In a ward cart only one drawer may open at a time. A part on each drawer's right side works up to two 6 mm steel pins that slide vertically in the cabinet wall. Datum: x = 0 on the drawer's side, outward; y = 0 at the pins' centreline with the drawer shut, rearward; z = 0 at the drawer's underside.
- Wall at x 13.2; pins reach in to x 3.5.
- Upper pin rests at z 10. Opening must lift it 8 mm and hold it there through the 400 mm stroke.
- Lower pin rests at z -4.5. Raised to between 2 and 3.5, it must block this drawer; with this drawer open, it may rise 3 mm at most.
- Drawer side runs from y -10 to 387, with 4.2 mm rivet holes at y 26, 196 and 366, z 8; cabinet back at y 425; slide above z 23.5.
- Loads: 150 N at the block, 210 N upward from the lower pin.
- A removed drawer must go back in.
- Quiet, unlubricated; 10,000 a year.

Steel pins must slide quietly on it without grease, and 10,000 a year pays for a mould, so it is PA6-GF30.

The rail is 15 mm high and starts level with the drawer's underside. A 35° ramp lifts the upper pin 8 mm onto the flat top. The nose below the ramp is 6 mm high; a raised lower pin meets it after 1.5 mm of travel. With the drawer open, the rail's underside lies 1.5 mm above that pin. A 14 mm rail that started 1 mm higher, on three rivets, wouldn't hold the pin within 3 mm: midway between rivets 170 mm apart, 210 N would bow it by 0.015 × 210 × 170³ / (6,000 MPa × 1,710 mm⁴) = 1.5 mm, so the pin would rise 4 mm, 1 mm too far. So the rail has two more rivets midway between the three, at y 111 and 281. It now gives most at its tail, where the pin of a fully open drawer bears 34 mm past the last rivet: 210 × 34² × (85 + 34) / (3 × 6,000 MPa × 2,040 mm⁴) = 0.8 mm, so the pin rises 2.3 mm in all. The drawer's side has holes for only three rivets; its designer is asked for two more of 4.2 mm, at y 111 and 281, z 8.

Length follows from the stroke. At 400 mm the pin must still be on the flat, so the rail is 412 mm long, which leaves about 3.6 mm. A second ramp at the tail lifts the pin when a drawer is put back.

It is 10 mm thick: 6.5 mm of pin engagement and 3.2 mm clear of the wall. It is cored from the drawer's side to 2.2 mm walls, with ribbed bosses for five rivets.

The part in CadQuery (millimetres):

```python
"""Interlock rail. Its nose is at y = 0, 4.5 mm behind the brief's datum; its underside is at z = 0, level with the drawer's.
PIN_Y and RAIL_RIVETS count from the cabinet's middle. The tail's ramp lets a drawer be put back in; cored from the drawer's side."""

from math import radians, tan
import cadquery as cq

RIVET_HOLE = 4.2
RAIL_L = 412
RAIL_H = 15
RAIL_T = 10
RAIL_NOSE = 6
RAIL_RAMP = 35
RAIL_WALL = 2.2
RAIL_RIVETS, RAIL_BOSS = (-170, -85, 0, 85, 170), 7.4
RIVET_Z = 8
PIN_D = 6
PIN_Y = -196
NOSE_GAP = 1.5
RAIL_Y = PIN_Y + PIN_D / 2 + NOSE_GAP

ramp = (RAIL_H - RAIL_NOSE) / tan(radians(RAIL_RAMP))
rivets = [(y - RAIL_Y, RIVET_Z) for y in RAIL_RIVETS]
points = [(0, 0), (RAIL_L, 0), (RAIL_L, RAIL_NOSE), (RAIL_L - ramp, RAIL_H), (ramp, RAIL_H), (0, RAIL_NOSE)]

outline = cq.Sketch().polygon(points + points[:1]).vertices().fillet(0.6)
rail = cq.Workplane("YZ").placeSketch(outline).extrude(RAIL_T, taper=0.6)

# each boss stands on a rib across the rail's height
inset = cq.Wire.makePolygon([cq.Vector(*p) for p in points], close=True).offset2D(-RAIL_WALL)[0]
cores = (
    cq.Sketch()
    .face(inset)
    .push([cq.Location(cq.Vector(y, z, 0), cq.Vector(0, 0, 1), 90) for y, z in rivets])
    .circle(RAIL_BOSS / 2, mode="s")
    .rect(RAIL_H, RAIL_WALL, mode="s")
    .reset()
    .vertices()
    .fillet(0.4)
)
rail = rail.cut(cq.Workplane("YZ").placeSketch(cores).extrude(RAIL_T - RAIL_WALL, taper=0.6))

holes = cq.Workplane("YZ").pushPoints(rivets).circle(RIVET_HOLE / 2 + 0.1).extrude(RAIL_T, taper=0.6)
result = rail.cut(holes)
```
